Children must not reach the two AA cells in a toy's remote, yet a parent changes them with one screwdriver. Design the cover.

- Datum, mm: x from the middle, y up from the remote's base, z outward from its flat back.
- Cell pocket: x ±14.8, y 6 to 61.8 at its floor, 14.8 deep, open at z 0. Its walls are drafted 0.6°, so at the mouth each side lies 0.15 further out.
- Lower edge: a ledge 1.5 thick at x 0, with a window 4 wide behind it, from y 3.8 to 6.5. The cover may slide 2.1 along y to free itself.
- Screw at x 0, y 66.1: 2.3 x 12 tapping, head 4.4 wide, shank waisted to 1.6 under the head. It must stay in the cover when loosened.
- The flat back ends at y 71.4, and is 34.5 wide beside the pocket. Above y 65 it narrows, to 14 at its end.
- A 90 N pull by a clamp must not open it.
- 200,000 a year.

One screw can hold the cover only if the other end hooks in. A toe 3.6 mm wide reaches 1.8 mm under the ledge, less than the 2.1 mm slide, so it comes free when the screw is loose. A gusset stiffens it. The plate is notched over the toe, which lets the mould form the hook without a slide.

The cover is injection moulded in ABS, 1.5 mm thick, and overlaps the pocket by 1.4 mm at the sides. Two low ribs stand 0.2 mm inside the pocket walls and keep it from shifting sideways.

The screw hole is 1.9 mm. The 2.3 mm thread is forced through once and can't fall back, while the 1.6 mm waist turns freely. A collar 1.9 mm high guards the screw's head. It is also where a clamp finds hold, and a pull there goes straight to the screw: 90 N on the 12 mm² under its head is 7.4 MPa.

CAD program (build123d, mm):

```python
"""Remote door.

x and y are as in the brief. The remote's flat back lies at z = -16.4 here, and outward is -z.
"""

import math
from functools import cache
from build123d import *

WALL = 1.5
DRAFT = 1.0
WELL_D = 5.2
WELL_TUBE_D = 7.6
WAIST_D = 1.6
CELL_PITCH = 14.8
BAY_L = 55.8
DOOR_T = 1.5
TOE_W = 3.6
REMOTE_BAY = dict(cells=2, y=6, back=16.4, toes=(0,), block=[(17.5, 2.2, 3), (17.5, 65.2, 4), (7, 71.7, 4)],
                  contacts=[(-CELL_PITCH / 2, 0, 1), (CELL_PITCH / 2, 0, 1), (0, 1, 2)])


def tan(degrees):
    return math.tan(math.radians(degrees))


def both_ways(points):
    """A half outline and its mirror image."""
    return points + [(-p[0], *p[1:]) for p in reversed(points) if p[0]]


def oblong(x0, x1, y0, y1, radius=0):
    return [(x0, y0, radius), (x1, y0, radius), (x1, y1, radius), (x0, y1, radius)]


def outline(points, grow=0.0, z=0.0):
    """A closed wire, grown outward. It runs smoothly through (x, y); (x, y, r) is a corner of that radius."""
    at = [Vector(p[0], p[1], z) for p in points]
    turn = math.copysign(1, sum(a.X * b.Y - a.Y * b.X for a, b in zip(at, at[1:] + at[:1])))
    ways = [(b - a).normalized() for a, b in zip(at, at[1:] + at[:1])]
    stops = []
    for k, (p, spot) in enumerate(zip(points, at)):
        come, go = ways[k - 1], ways[k]
        mitre = (come + go).cross(Vector(0, 0, turn)) / (1 + come.dot(go))
        spot += mitre * grow
        if len(p) > 2 and p[2]:
            convex = math.copysign(1, come.cross(go).Z * turn)
            radius, half = max(p[2] + convex * grow, 0.15), math.acos(come.dot(go)) / 2
            crest = spot + (go - come).normalized() * radius * (1 / math.cos(half) - 1)
            stops.append((spot - come * radius * math.tan(half), crest, spot + go * radius * math.tan(half)))
        else:
            stops.append((spot,) * (len(p) - 1))
    corners = [k for k, stop in enumerate(stops) if len(stop) > 1]
    if not corners:
        return Wire([Edge.make_spline([stop[0] for stop in stops], periodic=True)])
    edges = []
    for a, b in zip(corners, corners[1:] + [corners[0] + len(stops)]):
        if len(stops[a]) == 3:
            edges.append(Edge.make_three_point_arc(*stops[a]))
        run = [stops[a][-1], *(stops[k % len(stops)][0] for k in range(a + 1, b + 1))]
        edges.append(Edge.make_line(*run) if len(run) == 2 else Edge.make_spline(run))
    return Wire(edges)


def prism(points, z0, z1, grow=0.0, draft=DRAFT, true_at=None):
    """An outline drawn from z0 to z1; it narrows that way by the draft, and has its size at true_at."""
    first = grow + (abs(true_at - z0) * tan(draft) if true_at is not None else 0)
    if not draft:
        return Solid.extrude(Face(outline(points, grow, z0)), (0, 0, z1 - z0))
    return Solid.make_loft([outline(points, first, z0), outline(points, first - abs(z1 - z0) * tan(draft), z1)], ruled=True)


def post(x, y, d, z0, z1, draft=0.0):
    """A round post of diameter d at z0, which narrows toward z1 by the draft."""
    plane, long = Plane((x, y, z0), z_dir=(0, 0, z1 - z0)), abs(z1 - z0)
    return Solid.make_cone(d / 2, d / 2 - long * tan(draft), long, plane) if draft else Solid.make_cylinder(d / 2, long, plane)


def door_screw(bay):
    return 0, bay["y"] + BAY_L + 4.3


def door(bay):
    """A battery door: its toes hook under the bay's lower end, a screw holds the top, and ribs keep it in place."""
    half, y0, y1, back = bay["cells"] * CELL_PITCH / 2, bay["y"], bay["y"] + BAY_L, -bay["back"]
    screw, top = door_screw(bay)[1], back + WALL + 1.5
    with BuildPart() as lid:
        add(prism(both_ways([(half + 1.6, y0 - 1.4, 2), (half + 1.6, y1 + 1.6, 2), (5.5, y1 + 1.6, 1), (3.8, screw + 3.8, 3)]), back, back - DOOR_T, draft=2))
        add(post(0, screw, WELL_TUBE_D - 0.4, back - 1, back - DOOR_T - 1.9, 2))  # guards the screw's head
        add([post(0, screw, WELL_D - 0.3, back - DOOR_T, back - 5), post(0, screw, WAIST_D + 0.3, back + 1, back - 3)], mode=Mode.SUBTRACT)
        for x in bay["toes"]:
            left, right = x - TOE_W / 2, x + TOE_W / 2
            add(prism(oblong(left - 0.5, right + 0.5, y0 - 3, y0 + 0.3), back + 1, back - 3, draft=0), mode=Mode.SUBTRACT)
            add([prism(oblong(left, right, y0 + 0.3, y0 + 2), back - 0.5, top, draft=0), prism(oblong(left, right, y0 - 1.9, y0 + 1), back + WALL + 0.2, top, draft=0)])
            add(prism(oblong(x - 0.65, x + 0.65, y0 + 1, y0 + 10), back - 0.5, top - 0.2))  # gusset
        add([prism(oblong(way * (half - 1.1), way * (half - 0.05), y0 + 8, y1 - 8), back - 0.5, back + 1.8) for way in (1, -1)])
    return lid.part


@cache
def make_remote_door():
    return door(REMOTE_BAY)


result = make_remote_door()
```
